The crank turns a robot's upper arm through a push rod. Datum: shoulder axis and the robot's middle plane, right negative.

- Drive output face at −105: spigot 100, dowel 10 at radius 72, nine M16 clearance holes on a 144 circle. The bolts come from behind, with their heads in oil. Two O-rings in the output face seal the joint, one inside the bolt circle (108 mm bore) and one outside it (172 mm). Peak torque 9,300 N m.
- The hub holds the outer ring of a 90 × 28 bearing between −60 and −88, and keeps it from moving endwise. The lower arm's foot ends at −52.
- Rod pin, 50 mm, 400 behind the axis. It goes in from the right; its 60 mm head sits 5 deep, and an M8 screw 38 in front of its centre locks it. The rod's eye is 52 wide, centred at −33, and stands at 25° to 155° to the crank.
- Travel −20° to 120° from level. At −20° it lands on a level buffer 206 behind and 190 below the axis, centred at −92. At 120° its own 44 × 78 × 26 buffer, centred at −103.5 and radius 184, meets a stop 42° below forward. Run in at full speed with 110 kg on the arm, the crank brings 940 J and stops within 4.2° past its travel.
- With the crank level, an 8 mm gauge pin comes in from the right to set zero, 213 behind and 30 below the axis.
- Needed: 1,000 a year.

Hub, fork and two stop lugs lie in different planes, so I cast the crank in ductile iron and mill its seats.

The hub takes nine M16 bolts in blind threads, which keep the oil in. At 130 kN each and a friction of 0.12 they hold 10.1 kN m, a thin margin over 9.3. The bearing sits between a shoulder and a circlip.

The fork has a 66 mm slot and ears 39 mm thick, bored in line, so the pin is held on both sides of the rod.

Between hub and fork runs a 30 mm web, 53.5 mm outside the rod's line. With the rod square to the crank, bending gives about 59 MPa at its narrowest place. At 25° or 155° the pull along the crank adds 50 kN × 53.5 mm / 19,400 mm³ = 138 MPa sideways and 13 MPa straight. At 25° it adds another 24 MPa edgewise, as the web's middle lies 40 mm below the pin. That makes about 234 MPa at one corner. The softer ductile irons yield at 250 MPa, so this must be tested.

A heel under the web and a lug on the hub land flat at the two ends of travel. They touch 0.4° past it, so the 940 J are taken over 3.8°: 14 kN m on average, or 77 kN on the lug, which is more than the drive's peak. Lug, heel, web and bolts must be tested under that blow.

CAD program (CadQuery, mm):

```python
"""Crank."""

import math
import cadquery as cq

SHOULDER_X, SHOULDER_Z = 260, 742.5
CRANK = 400
RANGE_3 = (-20, 120)
DRAFT, STOCK, LEAD_IN, GATE_ROOT = 1.5, 3, 0.8, 4
PITCH = {8: 1.25, 16: 2}
DOWEL_D = 10
GAUGE_D = 8
OUTPUT_Y = 105
OUTPUT_PILOT = 100
THROUGH_CIRCLE = 144
THROUGH_BOLT_ANGLES = [a + s * 22 for a in (60, 180, 300) for s in (-1, 0, 1)]
CRANK_INNER_Y = 68
LUG_R = 184
LUG_L = 78
CRANK_PAD = (44, LUG_L, 26)
CRANK_STOP = -42
CRANK_OVERRUN = 0.4
CRANK_PAD_Y = -103.5
ZERO_3 = (-213, -30)
ROD_Y = -33
ROD_FORK = 72
ROD_FORK_GAP = 33
ROD_PIN_D = 50
ROD_PIN_HEAD = 60
ROD_LOCK = 38
BEARING_OUTER, BEARING_WIDTH = 90, 28  # in the crank's hub it carries the lower arm's foot
SHOULDER_SEAT_Y, CRANK_BOSS_Y, CRANK_BOSS_R = 60, 55, 62
CRANK_GROOVE_D, CRANK_CLIP_T = 93.5, 3  # DIN 472: groove diameter, ring thickness
CRANK_DAMPER = (54, -92, 526)
CRANK_HUB_R, CRANK_PARTING = 128, -(OUTPUT_Y + CRANK_INNER_Y) / 2
CRANK_PILOT_Y = OUTPUT_Y - 10
CRANK_GATE_D = 24
LUG_TURN = -CRANK_STOP - RANGE_3[1] - CRANK_OVERRUN
HEEL_TURN = CRANK_OVERRUN - RANGE_3[0]


def outline(workplane, *points):
    """A closed wire through corners (u, v) or, rounded, (u, v, radius)."""
    if sum(a[0] * b[1] - a[1] * b[0] for a, b in zip(points, points[1:] + points[:1])) < 0:
        points = points[::-1]
    spots, runs = [cq.Vector(p[0], p[1], 0) for p in points], []
    for k, (here, point) in enumerate(zip(spots, points)):
        if len(point) < 3:
            runs.append([here])
            continue
        back, on = (spots[k - 1] - here).normalized(), (spots[(k + 1) % len(spots)] - here).normalized()
        half = math.acos(back.dot(on)) / 2
        leg = point[2] / math.tan(half)
        runs.append([here + back * leg, here + (back + on).normalized() * (point[2] * (1 / math.sin(half) - 1)), here + on * leg])
    wire = workplane.moveTo(runs[0][0].x, runs[0][0].y)
    for k, run in enumerate(runs):
        if k and (run[0] - runs[k - 1][-1]).Length > 1e-6:
            wire = wire.lineTo(run[0].x, run[0].y)
        if len(run) == 3:
            wire = wire.threePointArc((run[1].x, run[1].y), (run[2].x, run[2].y))
    return wire.close()


def slab(points, below, above, edge):
    """A cast plate: it leans in to both sides of its parting plane, and its rims are rounded by edge."""
    rim = outline(cq.Workplane("XY"), *points).val()
    halves = []
    for height in (h for h in (above, -below) if h):
        inset = rim.offset2D(-abs(height) * math.tan(math.radians(DRAFT)), "intersection")[0]
        halves.append(cq.Solid.makeLoft([rim, inset.translate(cq.Vector(0, 0, height))], True))
    body = cq.Workplane(obj=halves[0])
    for half in halves[1:]:
        body = body.union(cq.Workplane(obj=half))
    body = body.faces("|Z").filter(lambda f: abs(f.Center().z) > 0.1).edges().fillet(edge)
    return body.rotate((0, 0, 0), (1, 0, 0), 90).translate((0, CRANK_PARTING, 0))


def turned(*profile):
    """The solid of a profile of (radius, y[, corner radius]) about the y axis."""
    return outline(cq.Workplane("ZY"), *profile).revolve(360, (0, 0, 0), (0, 1, 0))


def lean(height):
    return abs(height) * math.tan(math.radians(DRAFT + 0.5))


def barrel(x, z, y0, y1, r, edge=5):
    """A cast boss along y, with draft from its parting."""
    mid = CRANK_PARTING
    waist = [(r, mid)] * (y0 < mid < y1)
    profile = [(r - lean(y0 - mid), y0, edge), *waist, (r - lean(y1 - mid), y1, edge), (0, y1), (0, y0)]
    return turned(*profile).translate((x, 0, z))


def blend(body, solid, radius):
    """Adds a solid to a casting and rounds the seams."""
    known = cq.Compound.makeCompound(body.edges().vals() + solid.edges().vals())
    joined = body.union(solid)
    seams = [e for e in joined.edges().vals()
             if known.distance(cq.Vertex.makeVertex(*e.positionAt(0.5).toTuple())) > 1e-3]
    seams.sort(key=lambda e: e.positionAt(0.5).dot(cq.Vector(1, 2, 3)))
    return joined.newObject(seams).fillet(radius)


def point_of(d):
    """Length of a 140 degree drill point."""
    return d / 2 * math.tan(math.radians(20))


def tapped(d, depth):
    """A tapped hole from the origin along +y, with the drill that goes before the tap."""
    pilot, deep = round(d - PITCH[d] + 0.001, 1), depth + 2.5 * PITCH[d]
    return turned((0, 0), (d / 2, 0), (d / 2, depth), (pilot / 2, depth), (pilot / 2, deep), (0, deep + point_of(pilot)))


def reamed(d, depth):
    """A reamed hole from the origin along +y."""
    return turned((0, 0), (d / 2, 0), (d / 2, depth + 2), (0, depth + 2 + point_of(d)))


# arm, hub and boss
part = slab([(-CRANK, 50, 14), (-CRANK, -52, 14), (-280, -96, 60), (-20, -120, 14), (-20, 112, 14), (-190, 18, 120)], 15, 15, 6)
part = part.union(barrel(0, 0, -OUTPUT_Y - STOCK, -CRANK_INNER_Y, CRANK_HUB_R))
part = blend(part, barrel(0, 0, CRANK_PARTING, -CRANK_BOSS_Y, CRANK_BOSS_R), 4)

# fork of the parallel rod
part = part.union(barrel(-CRANK, 0, ROD_Y - ROD_FORK - STOCK, ROD_Y + ROD_FORK, 60, edge=7))
part = blend(part, slab([(-CRANK, 46, 14), (-CRANK, -48, 14), (-282, -90, 40), (-205, -92, 20), (-232, 22, 20)], 122, 0, 8), 4)

# lug; its x runs along the face of the buffer
seat = CRANK_PAD[2] + (CRANK_PAD_Y - CRANK_PARTING) * math.tan(math.radians(DRAFT))
inner, outer = LUG_R - LUG_L / 2, LUG_R + LUG_L / 2
lug = slab([(inner, seat, 5), (outer, seat, 5), (outer - 4, seat + 28, 12), (inner, seat + 76, 8)], 6, 39.5, 2)
web = slab([(90, seat + 2, 8), (172, seat + 2, 8), (150, seat + 84, 30), (10, 165, 8), (10, 90, 8)], 13, 16.5, 4)
part = part.union(lug.rotate((0, 0, 0), (0, 1, 0), LUG_TURN))
part = part.union(web.rotate((0, 0, 0), (0, 1, 0), LUG_TURN))

# heel; it lands flat on the frame's buffer
heel = (
    slab([(-42, 0, 6), (42, 0, 6), (80, 50, 8), (-42, 30, 8)], 18, 29, 2)
    .translate((CRANK_DAMPER[0] - SHOULDER_X, 0, CRANK_DAMPER[2] + CRANK_PAD[2] - SHOULDER_Z))
    .rotate((0, 0, 0), (0, 1, 0), HEEL_TURN)
)
part = blend(part, heel, 2)

# room for the rod between the ears
slot = outline(
    cq.Workplane("XZ", origin=(0, ROD_Y + ROD_FORK_GAP, 0)),
    (-490, 90), (-180, 90), (-180, -60), (-285, -56, 40), (-345, -38, 8), (-400, -90), (-490, -90),
).extrude(2 * ROD_FORK_GAP)
part = part.cut(slot)

# what stays of the casting's runner, on the parting
gate = cq.Workplane("XY", origin=(0, CRANK_PARTING, -CRANK_HUB_R - 0.5)).circle(CRANK_GATE_D / 2).extrude(GATE_ROOT)
part = part.union(gate)

# reducer face, reducer pilot, bearing seat with circlip groove, shoulder
pilot_r, seat_r = OUTPUT_PILOT / 2, BEARING_OUTER / 2
groove_y = -SHOULDER_SEAT_Y - BEARING_WIDTH
hub_bore = turned(
    (0, -OUTPUT_Y - STOCK - 2),
    (131, -OUTPUT_Y - STOCK - 2),
    (131, -OUTPUT_Y),
    (pilot_r + LEAD_IN, -OUTPUT_Y),
    (pilot_r, -OUTPUT_Y + LEAD_IN),
    (pilot_r, -CRANK_PILOT_Y),
    (seat_r + LEAD_IN, -CRANK_PILOT_Y),
    (seat_r, -CRANK_PILOT_Y + LEAD_IN),
    (seat_r, groove_y - CRANK_CLIP_T - 0.15),
    (CRANK_GROOVE_D / 2, groove_y - CRANK_CLIP_T - 0.15),
    (CRANK_GROOVE_D / 2, groove_y),
    (seat_r, groove_y),
    (seat_r, -SHOULDER_SEAT_Y),
    (seat_r - 4, -SHOULDER_SEAT_Y),
    (seat_r - 4, -CRANK_BOSS_Y + 1),
    (0, -CRANK_BOSS_Y + 1),
)
part = part.cut(hub_bore)

# fork face, pin head seat, and both ears bored in line for the pin and its sleeve
head_y = ROD_Y - ROD_FORK
pin_bore = turned(
    (0, head_y - STOCK - 2),
    (52, head_y - STOCK - 2),
    (52, head_y),
    ((ROD_PIN_HEAD + 1) / 2, head_y),
    ((ROD_PIN_HEAD + 1) / 2, head_y + 5),
    (ROD_PIN_D / 2 + LEAD_IN, head_y + 5),
    (ROD_PIN_D / 2, head_y + 5 + LEAD_IN),
    (ROD_PIN_D / 2, head_y + 2 * ROD_FORK + 3),
    (0, head_y + 2 * ROD_FORK + 3),
).translate((-CRANK, 0, 0))
part = part.cut(pin_bore)

# reducer bolts: blind, since the heads stand in oil
bolt = tapped(16, 26)
for angle in THROUGH_BOLT_ANGLES:
    a = math.radians(angle)
    part = part.cut(bolt.translate((THROUGH_CIRCLE / 2 * math.cos(a), -OUTPUT_Y, THROUGH_CIRCLE / 2 * math.sin(a))))

# reducer dowel, zero of axis 3, lock screw
part = part.cut(reamed(DOWEL_D, 14).translate((THROUGH_CIRCLE / 2, -OUTPUT_Y, 0)))
part = part.cut(reamed(GAUGE_D, 12).translate((ZERO_3[0], CRANK_PARTING - 15, ZERO_3[1])))
part = part.cut(tapped(8, 16).translate((-CRANK + ROD_LOCK, head_y, 0)))

# lug damper screw, square to the drafted seat
damper_screw = (
    tapped(8, 17)
    .rotate((0, 0, 0), (1, 0, 0), 90 - DRAFT)
    .translate((LUG_R, CRANK_PAD_Y, CRANK_PAD[2]))
    .rotate((0, 0, 0), (0, 1, 0), LUG_TURN)
)
part = part.cut(damper_screw)

result = part
```
